Front part of a 1U power strip's case; it carries all the contents. Datum: centre of the face's front; x right, y up, depth backward.
- Rear cover: 444 x 43.6 outside, 41.2 high inside, from depth 53 to 77. Its M3 screws enter top and bottom at x -101 and 77, depth 61.
- Two outlet banks, x -56 and 143: body 121.4 x 32.8, flange 124 x 36, catches for a finished panel of 1.3 to 1.5.
- Two breakers, x -152 and 47, fitted from behind: 50.8 x 38.2, bezel 32 x 18 at y 9, 6-32 screws 42.2 x 19.1 apart.
- Cord bushing, x -200.5: double-D hole 24.5, flats 22.5 apart, top and bottom; 156 N pull.
- M4 earth studs at x -186 and 13, y -12.
- End plates inside: M3 at x ±215.5, y ±11.25.
- Rack brackets outside: M4 at y ±12.7, depths 21 and 46.4.
- Dry room; 20,000 a year.

The outlet catches set the sheet: 1.2 mm galvanised steel with 70 µm of powder on each side is 1.34 mm, inside their 1.3 to 1.5.

The piece is a tray with four flanges. The top and bottom ones step inward by 1.4 mm into lips under the cover, leaving 0.2 mm a side beneath it. The lips stand 38.4 mm apart inside, so a 38.2 mm breaker just passes, provided that they stay unpainted. They run to depth 67 and have 4.2 mm holes for M3 clinch nuts.

The bank openings are 122.2 x 33.3 mm, 0.4 mm of play at the ends and 0.25 mm above and below. Countersinks are 0.7 mm deep and leave 0.5 mm of sheet below. The ends have plain 4.8 mm holes, since the plates behind them carry the threads.

A progressive die does the blanking, piercing and long folds; a brake finishes the end flaps. The flanges' cut edges are broken 0.2 mm, as wires pass them.

The model, in CadQuery:

```python
"""Front shell."""

from math import radians, tan
import cadquery as cq

LENGTH, HEIGHT = 444, 43.6
SHEET, BEND_R = 1.2, 1
CORNER = SHEET + BEND_R
GAP = 0.4
EDGE_BREAK = 0.2  # the open cut edges of shell and cover are brushed before the powder coat
SEAM = 53
FLAP_H, FLAP_ROOT = 42.6, 38.2
JOGGLE_AT, JOGGLE_ANGLE, LIP_END, LIP_PLAY = 50.5, 30, 67, 0.2  # the lip under the cover
COVER_SCREW_XS, COVER_SCREW_DEPTH = (-101, 77), 61
FACE_SCREW_IN, FACE_SCREW_PITCH = 6.5, 22.5
RACK_HOLE_D, RACK_HOLE_PITCH, RACK_HOLE_DEPTH = 4.8, 25.4, 21
RACK_HOLES = [(y * RACK_HOLE_PITCH / 2, -RACK_HOLE_DEPTH - k * RACK_HOLE_PITCH) for y in (-1, 1) for k in (0, 1)]
SINK_DEPTH = 0.7
HOLE_PLAY, LONG_PLAY = 0.25, 0.4  # a side, round a moulding in its punched and coated hole, and at the ends of a bank
CASE_SCREW = (3, 0.5, 5.5, 90, 1.2, 5)  # the undercut head ends inside the sheet
BREAKER_SCREW = (3.5, 0.8, 6.6, 100, 1.3, 4.8)  # 6-32 UNC
CASE_NUT = (3, 4.2, 6.3, 1.5)
CORD_X, BREAKER_X, BANK_PITCH = -200.5, -152, 199
BREAKER_TO_BANK, STUD_TO_BREAKER, STUD_Y = 96, 34, -12
BREAKER_XS = [BREAKER_X, BREAKER_X + BANK_PITCH]
BANK_XS = [x + BREAKER_TO_BANK for x in BREAKER_XS]
STUD_XS = [x - STUD_TO_BREAKER for x in BREAKER_XS]
WALL = 1.6
WALL_R = 0.8
BODY_L = 121.4
BODY_H = 32.8
BODY_R = WALL_R + WALL
INSERT_PITCH, POLE_PITCH = 42.2, 19.1
BEZEL_L = 32
BEZEL_H = 18
BEZEL_Y = 9
CORD_HOLE_D, CORD_HOLE_FLATS = 24.5, 22.5  # double-D hole
STUD_D = 4
TOP, END = (HEIGHT - SHEET) / 2, (LENGTH - SHEET) / 2
JOGGLE = SHEET + LIP_PLAY
JOGGLE_END = JOGGLE_AT + JOGGLE / tan(radians(JOGGLE_ANGLE))
INNER_L = LENGTH - 2 * (SHEET + GAP)
FACE_SCREWS = [(x * (LENGTH / 2 - FACE_SCREW_IN), y * FACE_SCREW_PITCH / 2) for x in (-1, 1) for y in (-1, 1)]
INSERTS = [(x * INSERT_PITCH / 2, y * POLE_PITCH / 2) for x in (-1, 1) for y in (-1, 1)]
BREAKER_SCREWS = [(bx + x, y) for bx in BREAKER_XS for x, y in INSERTS]


def folded(plane, width, length):
    """The face of the sheet with the folds along two opposite sides."""
    half, bottom = width / 2, -CORNER - EDGE_BREAK
    return (
        cq.Workplane(plane)
        .moveTo(-half, bottom)
        .vLineTo(-CORNER)
        .tangentArcPoint((CORNER, CORNER))
        .hLineTo(half - CORNER)
        .tangentArcPoint((CORNER, -CORNER))
        .vLineTo(bottom)
        .hLine(-SHEET)
        .vLineTo(-CORNER)
        .tangentArcPoint((-BEND_R, BEND_R))
        .hLineTo(-half + CORNER)
        .tangentArcPoint((-BEND_R, -BEND_R))
        .vLineTo(bottom)
        .close()
        .extrude(length / 2, both=True)
    )


def sink_hole(screw, depth=SINK_DEPTH):
    """The hole under a countersink of that depth."""
    return screw[2] - 2 * depth * tan(radians(screw[3] / 2))


def side_flange():
    """A long flange past its fold, joggled to a lip, with its cut edges broken."""
    half = SHEET / 2
    skew = half * tan(radians(JOGGLE_ANGLE / 2))
    outer = [
        (TOP + half, -CORNER),
        (TOP + half, -JOGGLE_AT - skew),
        (TOP - JOGGLE + half, -JOGGLE_END - skew),
        (TOP - JOGGLE + half, -LIP_END),
    ]
    inner = [
        (TOP - half, -CORNER),
        (TOP - half, -JOGGLE_AT + skew),
        (TOP - JOGGLE - half, -JOGGLE_END + skew),
        (TOP - JOGGLE - half, -LIP_END),
    ]
    flange = cq.Workplane("YZ").polyline(outer + inner[::-1]).close().extrude(INNER_L / 2, both=True)
    for (y, z), radius in ((outer[1], CORNER), (inner[1], BEND_R), (outer[2], BEND_R), (inner[2], CORNER)):
        flange = flange.edges(cq.selectors.NearestToPointSelector((0, y, z))).fillet(radius)
    return flange.faces("|X or |Z").edges().chamfer(EDGE_BREAK)


def end_flange():
    """A short flange past its fold, with its cut edges broken."""
    return (
        cq.Workplane("XY")
        .box(SHEET, FLAP_H, SEAM - GAP - CORNER)
        .edges()
        .chamfer(EDGE_BREAK)
        .translate((END, 0, (GAP - SEAM - CORNER) / 2))
    )


# A face with four flanges, which widen past their folds to close the corners.
side, end = side_flange(), end_flange()
shell = (
    folded("YZ", HEIGHT, LENGTH - 2 * CORNER)
    .union(folded("XZ", LENGTH, FLAP_ROOT))
    .union(side)
    .union(side.mirror("XZ"))
    .union(end)
    .union(end.mirror("YZ"))
)

cord_hole = (
    cq.Workplane("XY")
    .moveTo(CORD_X, 0)
    .circle(CORD_HOLE_D / 2)
    .extrude(-SHEET)
    .intersect(cq.Workplane("XY").rect(LENGTH, CORD_HOLE_FLATS).extrude(-SHEET))
)
bank_holes = (
    cq.Workplane("XY")
    .pushPoints([(x, 0) for x in BANK_XS])
    .rect(BODY_L + 2 * LONG_PLAY, BODY_H + 2 * HOLE_PLAY)
    .extrude(-SHEET)
    .edges("|Z")
    .fillet(BODY_R)
)
bezel_holes = (
    cq.Workplane("XY")
    .pushPoints([(x, BEZEL_Y) for x in BREAKER_XS])
    .rect(BEZEL_L + 2 * HOLE_PLAY, BEZEL_H + 2 * HOLE_PLAY)
    .extrude(-SHEET)
    .edges("|Z")
    .fillet(BEND_R)
)
stud_holes = cq.Workplane("XY").pushPoints([(x, STUD_Y) for x in STUD_XS]).circle(STUD_D / 2).extrude(-SHEET)
shell = shell.cut(cord_hole).cut(bank_holes).cut(bezel_holes).cut(stud_holes)

for screw, places in ((CASE_SCREW, FACE_SCREWS), (BREAKER_SCREW, BREAKER_SCREWS)):
    shell = (
        shell.copyWorkplane(cq.Workplane("XY"))
        .pushPoints(places)
        .cskHole(sink_hole(screw), screw[2], screw[3], SHEET)
    )

for x in (-1, 1):
    end_plane = cq.Plane(origin=(x * LENGTH / 2, 0, 0), xDir=(0, x, 0), normal=(x, 0, 0))
    shell = (
        shell.copyWorkplane(cq.Workplane(end_plane))
        .pushPoints(RACK_HOLES)
        .cskHole(RACK_HOLE_D, RACK_HOLE_D + 2 * EDGE_BREAK, 90, SHEET)
    )

cover_screw_holes = (
    cq.Workplane("XZ")
    .pushPoints([(x, -COVER_SCREW_DEPTH) for x in COVER_SCREW_XS])
    .circle(CASE_NUT[1] / 2)
    .extrude(HEIGHT, both=True)
)
result = shell.cut(cover_screw_holes)
```
